- Job: holds the two upright side frames of a toy robot's torso apart, and in two of its three places carries the battery box on its front.
- Datum: the rod's centre; its axis runs from frame to frame.
- Frames: facing surfaces 30 mm apart. From each, a 7.88 mm pin projects 7 mm along the axis.
- Battery box: a 7.88 mm peg, 5 mm long, enters from the front at mid-length, square to the axis. The box's stand-off stops 5 mm from the axis.
- Fits a construction kit with 7.8 mm holes in bars 10 mm thick.
- Room: a motor housing 5.3 mm behind the axis; the surface of a turning axle 6.3 mm above or below it.
- Load: up to 40 N along the axis while a child presses the pins in, and up to 40 N across it at mid-length as the box's peg goes in or out.
- Dry rooms, rebuilt many times.
- 150,000 a year.

The frames and pins settle the length, 30 mm, and a 7.8 mm socket in each end. The sockets are 8.5 mm deep, so a 7 mm pin never bottoms before the frame seats. A through hole at mid-length takes the box's peg.

I mould it in ABS, which is tough enough for repeated pressing. The 10 mm square section leaves 0.3 mm to the motor housing. A solid bar would sink as it cools, so pockets up to 2 mm deep core both faces and leave 1 mm rings round the sockets.

The weakest section is beside the middle hole: two walls about 1 mm thick and 10 mm high, some 21 mm². At 40 N along the axis that is 2 MPa. The box's peg bends the same section: 40 N at the middle of a 30 mm span gives 300 N·mm, on a section modulus of 34 mm³, so 9 MPa. Both are small for ABS.

The mould parts round the middle, with 1 degree of draft each way, and a slide at each end draws a socket.

The model, in FreeCAD:

```python
"""Cross rod, along X with its centre at x = 10; the box's peg enters along Z."""

from math import radians, tan
import FreeCAD as App
import Part
from FreeCAD import Vector

GRID = 10
HALF = GRID / 2
HOLE = 7.8
SOCKET_DEEP = 8.5
RING, POCKET_DEEP = 9.8, 2.5
KIT_DRAFT = 1
HOLE_LAND, EASED = 2.2, tan(radians(KIT_DRAFT))  # holes are parallel so far, and then drafted too little to lose their grip

long, wide = 3 * GRID, GRID
middle = Vector(GRID, 0, 0)
rim = GRID - HOLE
X, Z = Vector(1, 0, 0), Vector(0, 0, 1)


def kit_hole(long):
    """A hole along Z, drafted toward both mouths."""
    r, mouth = HOLE / 2, HOLE / 2 + (long / 2 - HOLE_LAND) * EASED
    points = [(0, -long / 2), (mouth, -long / 2), (r, -HOLE_LAND), (r, HOLE_LAND), (mouth, long / 2), (0, long / 2)]
    profile = Part.makePolygon([Vector(x, 0, z) for x, z in points + points[:1]])
    return Part.Face(profile).revolve(Vector(0, 0, 0), Z, 360)


def outline(z):
    """The rod's rounded outline at height z, drafted from the middle."""
    fillet = 0.5
    x, y = long / 2 - fillet, wide / 2 - fillet
    corners = [
        Part.makeCircle(fillet - abs(z) * EASED, middle + Vector(cx, cy, z), Z, angle, angle + 90)
        for cx, cy, angle in [(x, y, 0), (-x, y, 90), (-x, -y, 180), (x, -y, 270)]
    ]
    edges = []
    for corner, following in zip(corners, corners[1:] + corners[:1]):
        start = corner.valueAt(corner.LastParameter)
        end = following.valueAt(following.FirstParameter)
        edges += [corner, Part.makeLine(start, end)]
    return Part.Wire(edges)


def core_outline(depth):
    """The cores' rectangle at a depth below the top of the rod."""
    x, y = (long - rim) / 2 - depth * EASED, (wide - rim) / 2 - depth * EASED
    corners = [(-x, -y), (x, -y), (x, y), (-x, y), (-x, -y)]
    return Part.makePolygon([middle + Vector(cx, cy, HALF - depth) for cx, cy in corners])


rod = Part.makeLoft([outline(-HALF), outline(0), outline(HALF)], True, True)

# cored between the holes
ring = Part.makeCone(RING / 2 + HALF * EASED, RING / 2, HALF, middle)
cores = Part.makeLoft([core_outline(POCKET_DEEP), core_outline(0)], True, True).cut(ring)
rod = rod.cut(cores).cut(cores.mirror(middle, Z))

# a tube along the rod, with a socket in each end
tube = Part.makeCylinder(RING / 2, 2 * (GRID + 4.2), Vector(-4.2, 0, 0), X)
socket = Part.makeCylinder(HOLE / 2, SOCKET_DEEP, Vector(-HALF, 0, 0), X)
rod = rod.fuse(tube).cut(socket).cut(socket.mirror(middle, X))

result = rod.cut(kit_hole(GRID).translated(middle)).removeSplitter()
Part.show(result)
```
